A driverless reach truck checks by a safety switch that its sliding mast carriage is home. This part holds that switch.

- The switch is an inductive barrel, M12 x 1, standing upright. Its collar rests on the holder and its nose ends 27.5 mm below the collar's lower face.
- It senses a flat steel cover on the carriage, which slides in underneath. The sensing gap is 2.5 mm.
- The switch's axis is 32 mm behind the rear face of a 12 mm steel bulkhead, the only structure nearby. The bulkhead's lower edge is 19 mm above the cover.
- Nothing but the switch may come within 15 mm of the cover.
- Expect vibration and an occasional 200 N knock on the switch during service.
- 200 a year.

The gap has to stay at 2.5 mm, so the holder should be short and stiff, and the switch's height set at assembly. I make it a flat S235 tab, laser cut, 52 x 40 x 10 mm, and weld its straight edge to the bulkhead.

The collar face must be 27.5 + 2.5 = 30 mm above the cover. The tab's top face lies 1 mm lower, at 29 mm, which leaves room for shims. With 10 mm of thickness the underside is 19 mm above the cover, clear of the passing plate, and level with the bulkhead's lower edge.

The hole is tapped M12 x 1 right through. Ten turns with medium thread locker hold the barrel against vibration without a second nut, and the collar sets the depth. But welding easily leaves the tab 1 mm high or low, and without shims the gap would come out anywhere from 0.5 to 2.5 mm. So shim rings 12 x 18 go under the collar, 1 mm if the tab sits true and 0 to 2 mm in all, and set the gap to 2.5 mm with the carriage home. Even a tab welded 1 mm low stays 18 mm above the cover. A 200 N knock at 32 mm gives 6.4 N·m; over 667 mm³ that is 10 MPa, so the tab hardly moves.

The two free corners are rounded to 10 mm, as hands work around them. The thread is masked when the welded frame is painted.

The model, in OpenSCAD:

```openscad
// Switch tab. The origin lies on the switch's axis in its collar's lower face, with z up; the bulkhead's rear face is at x = -32.

$fn = 96;

BULKHEAD_X = 1056;
BULKHEAD_T = 12;
BAY_X = BULKHEAD_X + BULKHEAD_T;
PROXY_D = 12;
REACH_SWITCH_AT = [1100, -390];
SWITCH_TAB = [40, 10];
SWITCH_SHIM = 1;  // between collar and tab; 0 to 2 takes up the welding

half = SWITCH_TAB[0] / 2;
front = BAY_X - REACH_SWITCH_AT[0];
corner_r = 10;
eps = 0.5;

module tab_outline() {
    hull() {
        translate([front, -half])
            square([half, 2 * half]);
        for (side = [-1, 1])
            translate([half - corner_r, side * (half - corner_r)])
                circle(r = corner_r);
    }
}

module tab() {
    translate([0, 0, -SWITCH_SHIM - SWITCH_TAB[1]])
        difference() {
            linear_extrude(height = SWITCH_TAB[1])
                tab_outline();
            // Tapped hole for the switch, M12 x 1
            translate([0, 0, -eps])
                cylinder(d = PROXY_D, h = SWITCH_TAB[1] + 2 * eps);
        }
}

tab();
```
